Each track wheel of a vineyard machine turns on two ball bearings behind rubber seals. This ring fills the space between a bearing and the frame, and gives the seal something to run on.

- Axle seat: 20 mm diameter, just under size.
- Distance from bearing face to frame cheek: 9 mm. On eight of the twelve, the cheek has a 20.3 mm slot that runs open downward from the axle.
- Bearing's inner ring: 28.6 mm outside; only this ring may be touched.
- Double-lip seal for a 28 mm shaft, 7 mm wide; the ring is pushed in through it.
- The axle bolt clamps ring, bearing and cheek with about 30 kN.
- The ring stands still while the seal turns round it, in mud and copper sprays.
- Twelve per machine, 600 a year.

Rust under a seal lip soon cuts the lip, and zinc plating would wear through there. So the ring is turned from 304 stainless bar, which needs no coating against rust.

But 304 is soft, at about 200 HV, and a seal's running surface should have at least 45 HRC, or about 450 HV. On the bare steel, grit under the lip would wear a groove and let mud into the bearing. So the outside is turned to 27.9 mm, hard-chromed to about 900 HV, and ground to 28 mm and Ra 0.2 to 0.8 µm without spiral marks, which leaves 0.05 mm of chrome. Bore and end faces are masked from the chrome, so that they keep their size and stay square.

The outside is 28 mm for the seal, which also keeps it within the bearing's inner ring. The bore is 20.1 mm, so it slides over the axle by hand. The length is 9 mm, and both faces must be square because they pass the clamp force.

Both outer edges have 0.5 mm chamfers. Having two means the ring can go on either way round. But they narrow the end only to 27 mm, and a 28 mm seal calls for a lead-in down to about 25.5 mm, so they alone don't keep the lip from being cut. Chamfers that deep would leave about 121 mm² on a slotted cheek, or 248 MPa at 30 kN, which is too much for 304. So the seal is first slid onto the ring over a greased fitting sleeve, which tapers from 25 mm and covers the ring's edge. The two are then pressed into the wheel together.

The chamfers leave a 27 mm end face, of which about 165 mm² bears on a slotted cheek. At 30 kN that is 182 MPa, under the roughly 205 MPa yield of 304. The margin is small, so the bolts need a torque wrench.

The model, in CadQuery, shows the ring at its finished size, with the chrome:

```python
"""Axle spacer."""

import cadquery as cq

LEAD_IN = 0.5

WHEEL_BEARING, WHEEL_SEAL = (20, 47, 14), (28, 47, 7)  # 6204-2RS, behind a double-lip seal that runs on the spacer
SPACER = (WHEEL_SEAL[0], 9)  # outside, ground over 0.05 of hard chrome, and length
SPACER_BORE = WHEEL_BEARING[0] + 0.1


def ring(bore, outside, width, lead_in):
    return (
        cq.Workplane("XY")
        .circle(outside / 2)
        .extrude(width)
        .edges("%CIRCLE")
        .chamfer(lead_in)
        .faces(">Z")
        .workplane()
        .hole(bore)
    )


result = ring(SPACER_BORE, *SPACER, LEAD_IN)
```
